This part closes the top and the outer side of a collecting funnel, holds the free ends of five feed augers, and must come off so the augers can be drawn out and washed.

Positions: x from the robot's centre plane, y from the middle auger, z from the hopper's foot.

The funnel is 630 long, centred on y = 0. Its inner wall ends at x = 262 and its outer wall's face is x = 408; the top edges are at z = -5 to -3. That outer wall has clearance holes for the augers, whose axes are at y = -240, -120, 0, 120, 240 and z = -105. Each auger end runs in a 60 mm flanged bush with two M5 threads, 46 apart on a level line. The outer wall also has four M5 threads for this part, at y = -180 and 180, z = -18 and -151.

A mineral outlet above drops feed at x = 375, between y = -85 and -32. Its shroud ends at z = 0.5, so nothing can be lifted upward there.

Each auger end weighs under 50 N. Thrust is taken by bearings at the motor end. Yearly need: 60.

Because the shroud sits 0.5 mm above the hopper's foot, the lid has to leave sideways. An L-section does that: a top leaf and an outer leaf from one fold, in 2 mm stainless 304, laser-cut.

The top leaf starts at x = 263, 1 mm off the inner wall, and its upper face is at z = -1, so it slides out under the shroud. The outer leaf reaches down to z = -165 and carries the bushes through ten 5.5 mm holes, two per auger. All five shaft ends are freed when the lid comes away. At under 50 N each, the sheet needs no stiffener.

A 56 × 60 mm window with 5 mm corners, from y = -95 to -35, lies under the mineral outlet and starts 10 mm before its end, so that little lands on the lid.

Four M5 screws hold the outer leaf to the funnel.

CAD program (build123d, mm):

```python
"""Funnel lid. Carries the augers' tail bushes and comes off for cleaning; mineral from the outlet above falls through its window. In this program the middle auger lies at y = 930, not 0"""

import math
from build123d import *

SHEET = 2
CLEAR = {3: 3.4, 4: 4.5, 5: 5.5, 6: 6.6, 8: 9, 10: 11, 12: 13, 16: 16.5}
FOOT_HALF = 260
MODULE_Y = 930
MODULE_HALF = 315
MODULE_TOP = -3
MODULE_REAR = MODULE_Y + MODULE_HALF
AUGER_PITCH = 120
AUGER_Z = -105
AUGER_YS = [MODULE_Y + AUGER_PITCH * k for k in range(-2, 3)]
RIDGES = [y + AUGER_PITCH / 2 for y in AUGER_YS[:-1]]
OUTLET_LONG = 60
TAIL_BUSH_CIRCLE = 46
BIN_REAR = 785
BIN_AUGER_X = 375
SHROUD_REAR = 900
FUNNEL_OUT = 408
FUNNEL_KNEE = -165
RIGHT = (1, 0, 0)
LEFT = (-1, 0, 0)
BACK = (0, 1, 0)


def seat(at, out, across=None):
    """A place whose z points along out."""
    return Plane(at, x_dir=across or (BACK if abs(Vector(out).Y) < 1e-9 else RIGHT), z_dir=out).location


def circle_of(count, d, start=0, z=0):
    return [Rot(0, 0, start + 360 * k / count) * Pos(d / 2, 0, z) for k in range(count)]


def within(frames, places):
    """Each of the places in each of the frames."""
    return [frame * place for frame in (frames if isinstance(frames, list) else [frames]) for place in (places if isinstance(places, list) else [places])]


def behind(places, grip):
    """The same places on the far side of a grip, facing the other way."""
    return within(places, Pos(0, 0, -grip) * Rot(180, 0, 0))


def holes(d, places, reach=10):
    with Locations(*places):
        Cylinder(d / 2, 2 * reach, mode=Mode.SUBTRACT)


def section(points, plane, t=SHEET, radii=None):
    """The section of a bent strip. The points are the sharp corners of one face, the metal lies to their left; radii gives inner radii other than t, by corner."""
    points = [Vector(p) for p in points]
    ways = [(b - a).normalized() for a, b in zip(points, points[1:])]
    lefts = [Vector(-w.Y, w.X) for w in ways]
    edges = [Edge.make_line(p, p + n * t) for p, n in ((points[0], lefts[0]), (points[-1], lefts[-1]))]
    for depth in (0, t):
        last = points[0] + lefts[0] * depth
        for k in range(1, len(points) - 1):
            inner = (radii or {}).get(k, t)
            radius = inner + t if ways[k].dot(lefts[k - 1]) > 0 else -inner
            centre = points[k] - ways[k - 1] * abs(radius) * math.tan(math.radians(ways[k].get_angle(ways[k - 1])) / 2) + lefts[k - 1] * radius
            arc = [centre + n * (depth - radius) for n in (lefts[k - 1], (lefts[k - 1] + lefts[k]).normalized(), lefts[k])]
            edges += [Edge.make_line(last, arc[0]), Edge.make_three_point_arc(*arc)]
            last = arc[2]
        edges.append(Edge.make_line(last, points[-1] + lefts[-1] * depth))
    face = Face(Wire.combine(edges)[0])
    return plane * (face if face.normal_at().Z > 0 else -face)


def along(y):
    """The plane of (x, z) sketches at y; it extrudes toward the front."""
    return Plane.XZ.offset(-y)


FUNNEL_LID_SCREWS = [seat((FUNNEL_OUT + SHEET, y, z), RIGHT) for y in RIDGES[::3] for z in (-18, FUNNEL_KNEE + 14)]
TAIL_BUSHES = [seat((FUNNEL_OUT, y, AUGER_Z), LEFT) for y in AUGER_YS]
TAIL_BUSH_SCREWS = behind(circle_of(2, TAIL_BUSH_CIRCLE), SHEET)

near, far = BIN_REAR + OUTLET_LONG - 10, SHROUD_REAR - 5
with BuildPart() as lid:
    extrude(section([(FOOT_HALF + 3, MODULE_TOP), (FUNNEL_OUT, MODULE_TOP), (FUNNEL_OUT, FUNNEL_KNEE)], along(MODULE_REAR)), 2 * MODULE_HALF)
    with BuildSketch(Plane.XY.offset(MODULE_TOP)):
        with Locations((BIN_AUGER_X - 3, (near + far) / 2)):
            RectangleRounded(56, far - near, 5)
    extrude(amount=SHEET, mode=Mode.SUBTRACT)
    holes(CLEAR[5], FUNNEL_LID_SCREWS)
    holes(CLEAR[5], within(TAIL_BUSHES, TAIL_BUSH_SCREWS))

result = lid.part
```
